Where a feeding robot brushes along the feed fence, its galvanised side rail needs a wearing face that can be replaced on the farm.

The rail's outer face is flat, 50 mm high and 1,010 mm long. From its front end, pilot holes for ST4.8 tapping screws lie on the centreline at 230, 450, 670 and 890 mm. At 1,010 mm the rail bends by 8°, and the strip has to end before that. The robot may stick out no more than 15 mm beyond the rail's face, screws included.

It slides along steel posts and concrete at 0.3 m/s, pressed on with up to 390 N, in silage acid and wash water, from frost to summer sun. 300 a year plus spares.

The strip should wear instead of the zinc, slide easily and cost little to replace. Polypropylene does that and isn't attacked by silage acid. It has to be a black, UV-stabilised copolymer, as the plain grade turns brittle in frost and sun. At this number a flat blank, laser-cut from 8 mm sheet and then drilled and milled, beats any mould.

It is 50 mm high, as the rail is, and 850 mm long, from 150 mm to 1,000 mm, so it ends 10 mm before the bend. The corners are rounded by 4 mm. One round hole and three slots, all 5.5 mm wide, take the screws.

The screw heads are about 4 mm high. On the strip's surface they would stand 12 mm from the rail in all; that keeps within the 15 mm, but the fence would meet the heads first. Steel would then slide on steel, and worn heads can't be unscrewed on the farm. So each screw has a milled, flat-bottomed pocket, 11 mm wide and 5 mm deep: the heads lie 1 mm under the surface, on 3 mm of plastic, and the strip is changed before they show. Strip and screws stick out 8 mm beyond the rail's face.

Between the outer screws, 660 mm apart, the plastic grows about 3 mm over 30 K, while four round holes would give only 0.7 mm, so the strip might bow in summer. If the other 2.3 mm all went into bows, each of the three spans would stand off by up to 8 mm, and the strip would pass the 15 mm. So only the hole at 450 mm is round. The other three are slots along the strip, 5.5 mm wide and 11 mm long, in pockets 17 mm long, with their screws tightened only lightly. That gives 3 mm either way, where the farthest screw needs 2 mm.

CAD program (CadQuery, mm):

```python
"""Rubbing strip. The origin lies on the rail's axis at its front end, 15 mm behind the rail's outer face; x runs along the rail toward the rear, and the outer face looks toward -y."""

import math
import cadquery as cq

CLEAR = {3: 3.4, 4: 4.5, 5: 5.5, 6: 6.6, 8: 9, 10: 11, 12: 13.5, 16: 17.5, 20: 22}  # clearance holes, ISO 273 medium


def cos(angle):
    return math.cos(math.radians(angle))


def tan(angle):
    return math.tan(math.radians(angle))


def spaced(first, last, count):
    return [first + (last - first) * i / (count - 1) for i in range(count)]


RAIL = (30, 50, 2)
HOOP_TUBE = 30
HOOP_X = 263
HOOP_Y = -1377
UPRIGHT_Y = HOOP_Y + HOOP_TUBE
RING_RAIL_Z = 510
HIGH_RAIL_Z = 657
LEFT_RAIL_X = 860
LEFT_KNEE_Y = -58
LEFT_SWEEP = 25
RAIL_ROOT = HOOP_X + HOOP_TUBE / 2
LEFT_POST_Y = UPRIGHT_Y + 2 + (LEFT_RAIL_X - RAIL_ROOT) * tan(LEFT_SWEEP)
RAMP_START = LEFT_POST_Y + RAIL[0] / 2 / cos(LEFT_SWEEP)
RAMP_Z = HIGH_RAIL_Z - 1.5
RAMP_FALL = math.degrees(math.atan2(RAMP_Z - RING_RAIL_Z, LEFT_KNEE_Y - RAMP_START))
RAMP_L = (LEFT_KNEE_Y - RAMP_START) / cos(RAMP_FALL)
STRIP_SPAN, STRIP_T, STRIP_HOLES = (150, RAMP_L - 10), 8, spaced(230, 890, 4)
FIXED_HOLE, SLOT_L = STRIP_HOLES[1], 11  # the other holes are slots, which let the strip grow and shrink by 3 either way
POCKET_W, POCKET_L, POCKET_DEEP = 11, 17, 5  # the screw heads lie 1 under the surface
corner = 4
slots = [(x, 0) for x in STRIP_HOLES if x != FIXED_HOLE]

plate = (
    cq.Workplane("XZ", origin=(0, -RAIL[0] / 2, 0))
    .center(sum(STRIP_SPAN) / 2, 0)
    .rect(STRIP_SPAN[1] - STRIP_SPAN[0], RAIL[1])
    .extrude(STRIP_T)
    .edges("|Y")
    .fillet(corner)
)

result = (
    plate.faces("<Y")
    .workplane(origin=(0, 0, 0))
    .pushPoints([(FIXED_HOLE, 0)])
    .cboreHole(CLEAR[5], POCKET_W, POCKET_DEEP)
    .pushPoints(slots)
    .slot2D(SLOT_L, CLEAR[5])
    .cutThruAll()
    .pushPoints(slots)
    .slot2D(POCKET_L, POCKET_W)
    .cutBlind(-POCKET_DEEP)
)
```
